This clear pane closes the display opening of an indoor mains meter and is glued into a recess in the cover's front, which is 53 mm wide and 44 mm high. Taking the centre of that front as datum, the recess is 49.4 × 40.4 mm and 1 mm deep, with 1 mm corner radii, the opening in its floor is 32 × 29 mm, both are centred, the display glass lies 3.6 mm behind the pane's back, and a button at x 21.2 mm stands in a raised land of the cover, 6 mm wide, rounded at x 18.2 and running on to the right. A finger may press the middle with 30 N; 100,000 are needed a year.

A flat pane needs no mould: I die-cut it from 1 mm clear PC V0 sheet, which bends under a finger rather than cracking.

Size follows from the recess. At 49 × 40 mm the pane has 0.2 mm of play on every side, and it overlaps the opening by 8.5 mm at the sides and 5.5 mm above and below. The outer corners have a 1 mm radius for the die.

With the opening's edge taken as a simple support, the plate stiffness is 2350 × 1³ / (12 × 0.86) = 228 N mm, and 30 N in the middle gives 0.0127 × 30 × 29² / 228 = 1.4 mm. The glass is 3.6 mm away.

A notch 6.4 mm wide, open to the right edge, clears the button's land by 0.2 mm. It leaves only 2 mm of glued width between notch and opening, the narrowest place in the bond.

The part in build123d (millimetres):

```python
"""Window. The origin is the middle of its back, 1 mm behind the cover's front; z points out of the cover."""

from build123d import *

PLAY = 0.1
WINDOW_W, WINDOW_L, WINDOW_T, WINDOW_R, NOTCH_X, NOTCH_W = 49, 40, 1, 1, 18, 6.4

with BuildPart() as window:
    with BuildSketch() as outline:
        Rectangle(WINDOW_W, WINDOW_L)
        with Locations((NOTCH_X, 0)):
            SlotOverall(2 * NOTCH_W, NOTCH_W, align=(Align.MIN, Align.CENTER), mode=Mode.SUBTRACT)
        fillet(outline.vertices().filter_by(lambda v: abs(v.X) > WINDOW_W / 2 - PLAY), WINDOW_R)
    extrude(amount=WINDOW_T)

result = window.part
```
